- Joins a gripper jaw to two vee plates that hold a flask by its neck. Datum: neck axis at x 184, y 0; z along the neck.
- Jaw: face at x 151, y 3.5 to 13.5, z ±9, with M3 threads at y 8.5, z ±5.
- Vee plates: 4 mm thick, lying at z +18 and −18, outward; M3 screws at x 173 and 195, y 13.5.
- Necks are 10 to 14 mm across, and the jaw moves in y to suit. Nothing but the vees may touch the glass.
- The opposite jaw is the same, turned half round the x axis.
- Force: 75 N at most, in y, at the neck.
- Wiped down; light, as it rides at the end of a robot.
- 600 a year.

Two vees must stand 36 mm apart and in line, or the neck would be gripped askew. I mill both seats on one 6061 block, rather than screw arms together. That sets the 36 mm, but not the line: M3 screws have 0.4 mm of play in 3.4 mm holes, so the finger can tip 2.3° either way on its jaw, and its two vees can lie 0.4 mm out of line. All these screws are therefore tightened with the jaws pushed by hand onto a straight 11 mm rod, held square to the gripper.

The piece is a fork: a 4 mm back on the jaw and two 4 mm arms, 28 mm apart, reaching to x 200. The gap saves mass and gives a driver straight access to the two jaw screws. The arms start at y 7.5, behind the vees, so they stay off the glass.

Each arm takes half the force. 37.5 N at 31 mm twists the 15.5 × 4 mm back beside the jaw with 1.2 N m, or about 17 MPa, which is little for this alloy.

The vee screws are tapped right through the arms. The shape is symmetrical about z 0, so one piece fits both jaws.

The part in build123d (millimetres):

```python
"""Finger."""

import math
from collections import namedtuple
from build123d import *

REAM_ROOM = 0.55
PITCH = {2: 0.4, 2.5: 0.45, 3: 0.5, 4: 0.7, 5: 0.8, 6: 1, 8: 1.25, 10: 1.5}
CLEAR = {2: 2.4, 2.5: 2.9, 3: 3.4, 4: 4.5, 5: 5.5, 6: 6.6, 8: 9, 10: 11}
DRILL_POINT = math.tan(math.radians(20))  # of a 140 degree drill, a millimetre of radius
X, Y, Z = Vector(1, 0, 0), Vector(0, 1, 0), Vector(0, 0, 1)


def polar(r, degrees, centre=(0, 0)):
    return centre[0] + r * math.cos(math.radians(degrees)), centre[1] + r * math.sin(math.radians(degrees))


def at(x, y, z, way=Z, x_dir=None):
    """A place whose z points along way."""
    return Location(Plane((x, y, z), x_dir=x_dir or (Y if abs(way.X) else X), z_dir=way))


def spots(place, points):
    return [place * Pos(x, y) for x, y in points]


def wrap(circles, grow=0.0):
    """The outline that a belt takes round circles (x, y, r), counter-clockwise; a negative r is hollow."""
    circles = [(x, y, r + grow) for x, y, r in circles]
    pairs = list(zip(circles, circles[1:] + circles[:1]))
    ways = [math.degrees(math.atan2(b[1] - a[1], b[0] - a[0]) - math.acos((a[2] - b[2]) / math.dist(a[:2], b[:2]))) for a, b in pairs]
    edges = []
    for k, (a, b) in enumerate(pairs):
        sweep = (ways[k] - ways[k - 1]) % 360 - 360 * (a[2] < 0)
        edges.append(Edge.make_three_point_arc(*(polar(a[2], ways[k - 1] + sweep * f, a) for f in (0, 0.5, 1))))
        edges.append(Edge.make_line(polar(a[2], ways[k], a), polar(b[2], ways[k], b)))
    return Wire(edges)


def corners(points):
    """The circles that round a polygon's corners (x, y, r)."""
    circles = []
    for k, (x, y, r) in enumerate(points):
        here = Vector(x, y)
        a, b = ((Vector(*points[i % len(points)][:2]) - here).normalized() for i in (k - 1, k + 1))
        centre = here + (a + b).normalized() * r / math.sin(math.radians(a.get_angle(b)) / 2)
        circles.append((centre.X, centre.Y, math.copysign(r, b.cross(a).Z)))
    return circles


def panel(x0, x1, y0, y1, r):
    return [(x1 - r, y1 - r, r), (x0 + r, y1 - r, r), (x0 + r, y0 + r, r), (x1 - r, y0 + r, r)]


def prism(circles, z0, z1, grow=0.0):
    return Solid.extrude(Plane.XY.offset(z0) * Face(wrap(circles, grow)), Z * (z1 - z0))


def spun(points):
    """A half section (r, z) turned about Z."""
    return Solid.revolve(Face(Wire.make_polygon([(r, 0, z) for r, z in points])), 360, Axis.Z)


Cut = namedtuple("Cut", "name kind places d depth thread lead cored outline island", defaults=(0, 0, 0, 0, 0, None, None))


def tapped(name, places, m, engaged):
    thread = engaged + 1.6 * PITCH[m]
    return Cut(name, "tap", places, m, thread + 1.6 * PITCH[m], thread)


def drilled(name, places, d, depth, kind="drill"):
    """kind: drill, ream, or sink for a flat bottom."""
    return Cut(name, kind, places, d, depth)


def pocket(name, place, outline, depth, island=None):
    return Cut(name, "pocket", [place], depth=depth, outline=outline, island=island)


def cutter(cut):
    r, h = cut.d / 2, cut.depth
    if cut.kind == "pocket":
        room = prism(cut.outline, -h, 0)
        return room - prism(cut.island, -h, 0) if cut.island else room
    if cut.kind == "groove":
        return spun([(cut.cored / 2, 0), (r, 0), (r, -h), (cut.cored / 2, -h)])
    if cut.kind == "tap":
        core = r - PITCH[cut.d] / 2
        return spun([(0, 0), (r, 0), (r, -cut.thread), (core, -cut.thread), (core, -h), (0, -h - core * DRILL_POINT)])
    if cut.kind == "ream":
        return spun([(0, 0), (r, 0), (r, -h), (r - 0.1, -h), (r - 0.1, -h - REAM_ROOM), (0, -h - REAM_ROOM - (r - 0.1) * DRILL_POINT)])
    mouth = [(r + cut.lead, 0), (r, -cut.lead)] if cut.lead else [(r, 0)]
    return spun([(0, 0), *mouth, (r, -h), (0, -h - r * DRILL_POINT * (cut.kind == "drill"))])


def machine(cuts):
    """Takes a list of features out of the part that is being built."""
    for cut in cuts:
        with Locations(*cut.places):
            add(cutter(cut), mode=Mode.SUBTRACT, clean=False)


JAW_END = 151
JAW_Y = 8.5
FLASK_X = 184
FINGER_T, FINGER_H, FINGER_END, FINGER_Y = 4, 36, 200, (3.5, 7.5, 19)
VEE_SCREWS = [(FLASK_X + x, 13.5) for x in (11, -11)]
FINGER_PLAN = corners([(FINGER_END, FINGER_Y[1], 1), (FINGER_END, FINGER_Y[2], 3), (JAW_END, FINGER_Y[2], 0.5), (JAW_END, FINGER_Y[0], 0.5), (JAW_END + 8, FINGER_Y[0], 2), (JAW_END + 16, FINGER_Y[1], 6)])
VEE_SEATS = [at(0, 0, FINGER_H / 2), at(2 * FLASK_X, 0, -FINGER_H / 2, -Z, -X)]
FINGER_CUTS = [pocket("gap between the arms", at(0, FINGER_Y[2], 0, Y), panel(JAW_END + FINGER_T, FINGER_END + 12, FINGER_T - FINGER_H / 2, FINGER_H / 2 - FINGER_T, 4.2), FINGER_Y[2] - FINGER_Y[0] + 0.5),
               drilled("jaw screws", [at(JAW_END, JAW_Y, z, -X) for z in (5, -5)], CLEAR[3], FINGER_T + 1),
               tapped("vee plate screws", [p for place in VEE_SEATS for p in spots(place, VEE_SCREWS)], 3, FINGER_T + 0.5)]
blank = prism(FINGER_PLAN, -FINGER_H / 2, FINGER_H / 2)
cuts = FINGER_CUTS

with BuildPart() as piece:
    add(blank)
    machine(cuts)

result = piece.part
```
